- Carries one long edge of a heated print bed and ties the frame's two end bars together. 50 a year.
- End bars: 80 mm high, inner faces 1,444 mm apart. M8 screws come through them 31 mm above and below mid-height, and reach 15 mm past the joint.
- Bed plate: lies on top, level with the end bars' tops; its edge is 457 mm from the bed's middle.
- A heater mat with felt hangs under the plate, out to 400 mm from the middle.
- The floor is 83 mm below the plate. It is tread plate, and some of its ribs, 1.5 mm high, reach under the bar.
- Load: half of 130 kg, spread along the bar.
- The plate runs at 130 °C.

Between mat and plate edge there are 57 mm of width, and 83 mm of height. An extruded 40 × 80 mm profile in 6063-T6 fits, leaving 17 mm to the mat and 3 mm to the floor, or 1.5 mm over its ribs. Aluminium also grows at the plate's rate when warm, which steel would not.

Stiffness decides, not strength. Under 640 N spread over 1,444 mm the bar sinks about 0.24 mm at its middle, at about 3 MPa.

The profile is hollow in the middle only. Above and below the cavity 18 mm stays solid, and the M8 threads sit in the centre of those blocks, 31 mm from mid-height. They are 18 mm deep, so the screws clamp before they bottom. Two 8 mm grooves run along each flank.

The bar is only sawn, and drilled and tapped in a jig at both ends. It is symmetrical, so one bar serves both sides.

The part in build123d (millimetres):

```python
"""Bed side bar. Its length runs along z from one end, and its height along y, with mid-height at y = 0."""

import math
from build123d import *

COARSE = {3: 0.5, 4: 0.7, 5: 0.8, 6: 1, 8: 1.25, 10: 1.5, 12: 1.75, 16: 2, 20: 2.5, 24: 3}
X, Y, Z = Vector(1, 0, 0), Vector(0, 1, 0), Vector(0, 0, 1)


def facing(way, x=0, y=0, z=0):
    """A place on a face whose outward normal is way."""
    return Location(Plane((x, y, z), x_dir=Y if abs(way.X) > 0.5 else X, z_dir=way))


def outline(corners, radius=0):
    """A polygon through (x, y) or (x, y, corner radius)."""
    if sum(a[0] * b[1] - b[0] * a[1] for a, b in zip(corners, [*corners[1:], corners[0]])) < 0:
        corners = corners[::-1]
    points, arcs = [Vector(c[0], c[1]) for c in corners], []
    for k, corner in enumerate(corners):
        r, p = corner[2] if len(corner) > 2 else radius, points[k]
        a, b = (points[k - 1] - p).normalized(), (points[(k + 1) % len(points)] - p).normalized()
        half = math.radians(a.get_angle(b)) / 2
        arcs.append((p + a * (r / math.tan(half)), p + (a + b).normalized() * (r / math.sin(half) - r), p + b * (r / math.tan(half))) if r else (p,))
    with BuildSketch() as sketch:
        with BuildLine():
            for before, arc in zip(arcs[-1:] + arcs, arcs):
                Line(before[-1], arc[0])
                if len(arc) > 1:
                    ThreePointArc(*arc)
        make_face()
    return sketch.sketch


def spun(corners, radius=0):
    """A half section (r, z) turned about z."""
    with BuildPart() as part:
        revolve(Plane.XZ * outline(corners, radius), Axis.Z)
    return part.part


FEATURES = []  # what is sawn, drilled and tapped, in the order drawn


def feature(kind, places=(Location(),), cutter=None, **sizes):
    FEATURES.extend(dict(sizes, kind=kind, place=place) for place in places)
    if cutter and places:
        add([place * cutter for place in places], mode=Mode.SUBTRACT)


def drill_point(d, depth):
    return [(d / 2, -depth), (0, -depth - d / 2 / math.tan(math.radians(59)))]


def tapped(places, size, depth, through=False, pitch=0):
    pitch = pitch or COARSE[size]
    core, drilled = round((size - pitch) * 10 + 0.1) / 10, depth + 2.5 * pitch
    end = [(0, -depth)] if through else [(core / 2, -depth), *drill_point(core, drilled)]
    feature("tap", places, spun([(0, 0), (size / 2, 0), (size / 2, -depth), *end]), d=size, pitch=pitch, core=core, depth=depth, drilled=drilled, through=through)


def sawn(length, **section):
    """A length of stock along z from 0."""
    feature("sawn", length=length, section=section)
    with BuildSketch() as sketch:
        if section["type"] == "box":
            RectangleRounded(section["w"], section["h"], section["r"])
            RectangleRounded(section["w"] - 2 * section["wall"], section["h"] - 2 * section["wall"], section["r"] - section["wall"], mode=Mode.SUBTRACT)
        elif section["type"] == "polygon":
            add(outline(section["outline"]))
            for hole in section.get("holes", []):
                add(outline(hole), mode=Mode.SUBTRACT)
        elif section["type"] == "angle":
            Rectangle(section["w"], section["wall"], align=Align.MIN)
            Rectangle(section["wall"], section["h"], align=Align.MIN)
        else:
            Circle(section["d"] / 2)
            if section["type"] == "tube":
                Circle(section["d"] / 2 - section["wall"], mode=Mode.SUBTRACT)
    extrude(sketch.sketch, length)


BED_SIZE = (914, 1524)
BED_BAR = (40, 80)
BED_TIES = (-31, 31)


def bed_profile(length):
    w, h = BED_BAR[0] / 2, BED_BAR[1] / 2
    side = [(w - 2, -h), (w, 2 - h), *(p for z in (-16, 16) for p in ((w, z - 4), (w - 9, z - 4), (w - 9, z + 4), (w, z + 4))), (w, h - 2), (w - 2, h)]
    void = [(7, -22), (7, -8), (16, -8), (16, 8), (7, 8), (7, 22)]
    sawn(length, type="polygon", outline=side + [(-x, -z) for x, z in side], holes=[void + [(-x, -z) for x, z in void]])


with BuildPart() as part:
    length = BED_SIZE[1] - 2 * BED_BAR[0]
    bed_profile(length)
    tapped([at for y in BED_TIES for at in (Pos(0, y, length), facing(-Z, 0, y))], 8, 18)

result = part.part
```
